- Two of these carry the rear of a parked motorcycle stand and keep its steel frame off the floor.
- Neighbour: a painted round tube, 32 mm outside with a 2 mm wall, level and straight here, its centre 22 mm above the floor. It has a 5.5 mm hole in its underside at the foot's middle.
- The foot goes on from below by hand, without tools, and must neither slide along the tube nor turn on it.
- Load: 410 N straight down, sometimes on one edge only, on rough concrete.
- Oil, chain cleaner and damp; must not scratch a garage floor.
- 40,000 a year.

The foot must snap on, grip and stand on its own pad, so one moulding in polypropylene does all three. PP bends without cracking and withstands oil.

The clip wraps 230 degrees of the tube with a 3 mm wall. Its mouth is about 29 mm wide, so the arms spring open over the 32 mm tube, and rounded lips lead them on. The bore is 31.6 mm, which keeps them sprung. A 5 mm peg enters the tube's hole and stops sliding and turning.

The pad is 25 mm wide and 22 mm long. Four treads, each 4 mm wide, have about 350 mm² in all, so 410 N spread evenly would make 1.2 MPa; the draft lets their middles land first and take more. The pad's flanks slope up at 45 degrees into the clip, to support an outer tread that lands alone. A recess under the peg keeps the plastic there from getting thick. The section is constant along the tube, with 1 degree of draft from the middle, so two mould halves draw off endways.

CAD program (OpenSCAD, mm):

```openscad
// Foot. A C-clip about Z, open toward +Y, on a ribbed pad.

$fn = 96;

HANDLE_Z = 22;
DRAFT = 1;
FOOT_L = 22;
FOOT_T = 3;
FOOT_WRAP = 230;
LIP_R = 1;
FOOT_BORE = 31.6;  // sprung on the tube
PEG_D = 5;
PEG_H = 3;
PAD_W = 25;
PAD_T = 3;
PAD_SLOPE = 45;  // its flanks slope up to the clip
TREADS = 4;
TREAD_PITCH = 7;
TREAD_W = 4;
TREAD_H = 1.5;
RELIEF_H = 3;  // cores the pad out under the peg

eps = 0.01;
over = 1;  // stock around the pad, trimmed off by the drafted cuts

r_in = FOOT_BORE / 2;
r_out = r_in + FOOT_T;
half_l = FOOT_L / 2;
inset = half_l * tan(DRAFT);  // draft at the ends of the foot

function polar(r, angle) = [r * cos(angle), r * sin(angle)];
function flip(point) = [-point[0], point[1]];

pad_x = PAD_W / 2;
pad_y = PAD_T - HANDLE_Z;

// the flank runs up its slope to the outside of the clip
b = pad_x * cos(PAD_SLOPE) - pad_y * sin(PAD_SLOPE);
flank = b - sqrt(pow(b, 2) - pow(pad_x, 2) - pow(pad_y, 2) + pow(r_out, 2));
flank_top = [pad_x - flank * cos(PAD_SLOPE), pad_y + flank * sin(PAD_SLOPE)];

// centres of the lip's rounded corners
lip = FOOT_WRAP / 2 - 90;
a_out = asin(LIP_R / (r_out - LIP_R));
a_in = asin(LIP_R / (r_in + LIP_R));
lip_out = polar(r_out - LIP_R, lip - a_out);
lip_in = polar(r_in + LIP_R, lip - a_in);

// convex cutter that widens from the middle of the foot to both ends
module drafted_cut() {
    for (m = [0, 1])
        mirror([0, 0, m])
            hull() {
                translate([0, 0, -eps])
                    linear_extrude(eps) children();
                translate([0, 0, half_l])
                    linear_extrude(eps) offset(r = inset) children();
            }
}

// slot in the sole, open downward
module groove(x, h) {
    w = TREAD_PITCH - TREAD_W;
    drafted_cut()
        translate([x - w / 2, -HANDLE_Z - 2 * over])
            square([w, h + 2 * over]);
}

module clip() {
    end = lip - a_in;
    rotate([0, 0, 180 - end])
        rotate_extrude(angle = 180 + 2 * end, $fn = 256)
            polygon([
                [r_in + inset, -half_l],
                [r_out - inset, -half_l],
                [r_out, 0],
                [r_out - inset, half_l],
                [r_in + inset, half_l],
                [r_in, 0]
            ]);

    // rounded lips
    for (side = [0, 1])
        mirror([side, 0, 0])
            hull()
                for (p = [lip_out, lip_in], m = [0, 1])
                    translate(p)
                        mirror([0, 0, m])
                            cylinder(h = half_l, r1 = LIP_R, r2 = LIP_R - inset);
}

module pad() {
    right = [
        flank_top,
        [pad_x + over, flank_top[1]],
        [pad_x + over, -HANDLE_Z - over]
    ];

    difference() {
        linear_extrude(FOOT_L, center = true)
            polygon(concat(
                [[0, 0]],
                right,
                [for (i = [len(right) - 1 : -1 : 0]) flip(right[i])]
            ));

        // the pad ends inside the wall of the clip
        cylinder(h = FOOT_L + 2 * over, r = r_in + FOOT_T / 2, center = true, $fn = 256);

        // sole
        drafted_cut()
            translate([-pad_x - 2 * over, -HANDLE_Z - 2 * over])
                square([PAD_W + 4 * over, 2 * over]);

        // relief
        groove(0, RELIEF_H);

        for (side = [0, 1])
            mirror([side, 0, 0]) {
                // gaps between the treads
                for (i = [1 : 1 : TREADS / 2 - 1])
                    groove(i * TREAD_PITCH, TREAD_H);

                // side of the outer tread
                drafted_cut()
                    translate([pad_x, -HANDLE_Z - 2 * over])
                        square([2 * over, PAD_T + 2 * over]);

                // flank
                drafted_cut()
                    polygon([
                        flank_top,
                        [pad_x + 2 * over, pad_y - 2 * over * tan(PAD_SLOPE)],
                        [pad_x + 2 * over, flank_top[1] + 2 * over]
                    ]);
            }
    }
}

module peg() {
    rotate([90, 0, 0])
        translate([0, 0, FOOT_BORE / 2 - PEG_H])
            cylinder(h = PEG_H + FOOT_T / 2, d = PEG_D);
}

union() {
    clip();
    pad();
    peg();
}
```
